Two folding propeller blades are held between a hub below and this piece on top. From the shaft's centre, the blades pivot at y = ±21 on M5 bolts, each through an 8 mm bush as long as the hub's middle post. PTFE washers of 16 mm and a wave washer lie round the bush. Two M4 screws at x = ±9 go through into the motor, and an 8 mm pilot bore runs up the middle. At 5,600 rpm each blade pulls outward with 1.5 kN, half of it on this piece, and lifts with 45 N about 190 mm beyond its pivot. The blades must swing freely past its edges. It flies in spray mist, and we fit 1,200 a year.

Lift matters more here than the centrifugal pull. Half of 1.5 kN over the narrowest section, 39 mm² across the middle holes, is only 19 MPa. But each blade tries to tilt upward with 45 N x 190 mm = 8.5 N m, and about half of that bends this plate at the bolt. With 3 mm thickness and 15.5 mm of metal beside the hole, that is at most about 180 MPa. At 2 mm it would exceed 400, too near the 500 that 7075 yields at.

The part is flat, so it is laser cut from 7075 sheet and anodised. Before anodising, the two pivot holes are drilled and reamed to 5.1 mm, because they place the blades.

The outline is 62 mm long. It swells to 30 mm in the middle, where three holes lie side by side, and narrows to 10 mm radii round the pivots, which keeps the ends light.

CAD program (build123d, mm):

```python
"""Hub plate."""

import math
from build123d import *

M4_CLEAR = 4.5
PIVOT_R = 21
HUB_END_R = 10
HUB_MID_R = 15
HUB_PLATE_T = 3
HUB_PILOT = 8
HUB_SCREW_X = 9
BOLT_HOLE = 5.1
UP = (Align.CENTER, Align.CENTER, Align.MIN)
Z = Vector(0, 0, 1)


def polar(r, angle, side=0):
    """The point r out and side across on the ray at that angle."""
    c, s = math.cos(math.radians(angle)), math.sin(math.radians(angle))
    return (r * c - side * s, r * s + side * c)


def facing(point, way):
    """A place whose z axis points that way."""
    return Location(Plane(origin=point, z_dir=way))


def boss(d, start, way, length, mode=Mode.ADD):
    with Locations(facing(start, way)):
        Cylinder(d / 2, length, align=UP, mode=mode)


def hole(d, start, way, depth, lead_in=0):
    boss(d, start, way, depth, Mode.SUBTRACT)
    if lead_in:
        with Locations(facing(start, way)):
            Cone(d / 2 + lead_in, d / 2, lead_in, align=UP, mode=Mode.SUBTRACT)


def hub_outline():
    lean = math.degrees(math.asin((HUB_MID_R - HUB_END_R) / PIVOT_R))
    (mid_x, mid_y), (end_x, end_y) = polar(HUB_MID_R, lean), polar(HUB_END_R, lean)
    side = [(end_x, -PIVOT_R - end_y), (mid_x, -mid_y), (mid_x, mid_y), (end_x, PIVOT_R + end_y)]
    with BuildSketch() as outline:
        with BuildLine():
            for s in (-1, 1):
                a, b, c, d = [(s * x, s * y) for x, y in side]
                Line(a, b)
                ThreePointArc(b, (s * HUB_MID_R, 0), c)
                Line(c, d)
                ThreePointArc(d, (0, s * (PIVOT_R + HUB_END_R)), (-d[0], d[1]))
        make_face()
    return outline.sketch


outline = hub_outline()
with BuildPart() as plate:
    extrude(outline, HUB_PLATE_T, dir=Z)
    hole(HUB_PILOT, (0, 0, 0), Z, HUB_PLATE_T)
    for s in (-1, 1):
        hole(M4_CLEAR, (s * HUB_SCREW_X, 0, 0), Z, HUB_PLATE_T)
        hole(BOLT_HOLE, (0, s * PIVOT_R, 0), Z, HUB_PLATE_T)

result = plate.part
```
